- Ornamental stud for the polished stainless cheeks of a horse bit: 56 to a bit, 22,400 a year.
- Each sits in a round rod of 8 mm diameter. Datum: the flat floor of a spot face, 3.8 mm across and 0.6 mm below the rod's surface.
- From the datum, a 2.00 mm hole goes 2.4 mm deep.
- It goes in after polishing, so no heat, flux or glue, and it must stay in for good.
- Colour: warm, in contrast with the steel.
- Hands, lips and reins rub over it; no edge may catch.
- Saliva, sweat and rinsing; nothing harmful if licked.

At 22,400 a year, turning each stud would waste time and metal, so it is cold headed from wire. Phosphor bronze has the colour, heads well and contains no lead.

The head is a 3.6 mm dome on a 0.3 mm rim. It fits the spot face with 0.1 mm all round and stands 1.5 mm proud of the rod. The rim's lower edge is sunk at least 0.1 mm below the rod's surface, so that it doesn't catch. The head's volume is about 15 mm³, or some 5 mm of 2 mm wire, which one blow can gather.

The stem is knurled to 2.08 mm, so it presses into the 2.00 mm hole with 0.08 mm of interference and holds without heat. It is 2 mm long, which leaves 0.4 mm at the bottom, so the head seats first. A 0.2 mm chamfer starts it straight.

CAD program (OpenSCAD, mm):

```openscad
// Dot.

$fn = 96;

DOT_D = 3.6;
DOT_RIM = 0.3;
STEM_D = 2.08;  // each dot has a knurled stem
STEM_L = 2;
STEM_LEAD = 0.2;

module dot() {
    rotate_extrude()
        polygon(concat(
            [
                [0, -STEM_L],
                [STEM_D / 2 - STEM_LEAD, -STEM_L],
                [STEM_D / 2, -STEM_L + STEM_LEAD],
                [STEM_D / 2, 0],
                [DOT_D / 2, 0]
            ],
            // domed top
            [for (i = [0 : $fn / 4])
                let (a = i * 360 / $fn)
                [DOT_D / 2 * cos(a), DOT_RIM + DOT_D / 2 * sin(a)]]
        ));
}

dot();
```
